Leakage oil from a pump's case must return to the reservoir beside it, on the deck of an underwater vehicle.

- Datum: the tube stop in the reservoir's fitting; x points to starboard, y forward, z up.
- The pump's tube stop is at (37, 216, −160). Both fittings face +x.
- Both are cutting-ring fittings for 10 mm tube. Their nuts end 16 mm from the stops.
- The vehicle's side plate stands at x = 132.
- Pressure under 1 bar. The line must not be shared with any other return, since back pressure harms the pump's shaft seal.
- Pump and reservoir are bolted down before this line is fitted, with the side plate still off.
- Sea water outside. 12 a year.

Both ports look toward the side plate, so the pipe runs out, down, forward and back in. That is three right-angle bends, all at 30 mm radius on one bending tool. Because both ends point the same way, the finished pipe slides straight in from the open side, with nothing to spring apart.

The outer run lies at x = 112. Its surface is then 15 mm from the side plate, and the shorter end, 75 mm to its corner, keeps 45 mm of straight tube for its nut.

Pressure doesn't set the wall; 10 × 1.5 mm in 316 is stiff enough to hold its shape between two fittings and stands sea water without paint. The bore is 7 mm. From the reservoir the line only falls or runs level, so it has no hump to trap air.

The model, in CadQuery:

```python
"""Drain pipe."""

import cadquery as cq

PLATE = 25
DECK = 50
FLOOR = DECK + PLATE
PUMP_AT = (450, 320)
PUMP_MOTOR_H = 130
RESERVOIR_AT = (397, 104)
RESERVOIR_D = 144
RESERVOIR_H = 235
RESERVOIR_PORTS = (105, 68, 33)  # the pump's case drain, relief valve, return
PIPE_D, PIPE_WALL, PIPE_R = 10, 1.5, 30
PUMP_HALF = 55
PUMP_PORTS = (50, 100, 220)
DRAIN_BEND = 590
FITTING_SEAT = 10  # from a port's face to the end of its pipe

PUMP_Z = FLOOR + PUMP_MOTOR_H
DRAIN_HIGH, DRAIN_LOW = FLOOR + RESERVOIR_H + RESERVOIR_PORTS[0], PUMP_Z + PUMP_PORTS[0]
DRAIN_PIPE = [(RESERVOIR_AT[0] + RESERVOIR_D / 2 - 1 + FITTING_SEAT, RESERVOIR_AT[1], DRAIN_HIGH), (DRAIN_BEND, RESERVOIR_AT[1], DRAIN_HIGH),
              (DRAIN_BEND, RESERVOIR_AT[1], DRAIN_LOW), (DRAIN_BEND, PUMP_AT[1], DRAIN_LOW), (PUMP_AT[0] + PUMP_HALF + FITTING_SEAT, PUMP_AT[1], DRAIN_LOW)]
points = [cq.Vector(*p) - cq.Vector(*DRAIN_PIPE[0]) for p in DRAIN_PIPE]

# straight runs joined by square bends
edges = []
start = points[0]
for before, corner, after in zip(points, points[1:], points[2:]):
    along = (corner - before).normalized()
    bend_start = corner - along * PIPE_R
    bend_end = corner + (after - corner).normalized() * PIPE_R
    edges.append(cq.Edge.makeLine(start, bend_start))
    edges.append(cq.Edge.makeTangentArc(bend_start, along, bend_end))
    start = bend_end
edges.append(cq.Edge.makeLine(start, points[-1]))
path = cq.Wire.assembleEdges(edges)

tube = (
    cq.Workplane("YZ")
    .circle(PIPE_D / 2)
    .circle(PIPE_D / 2 - PIPE_WALL)
    .sweep(path)
)

result = tube
```
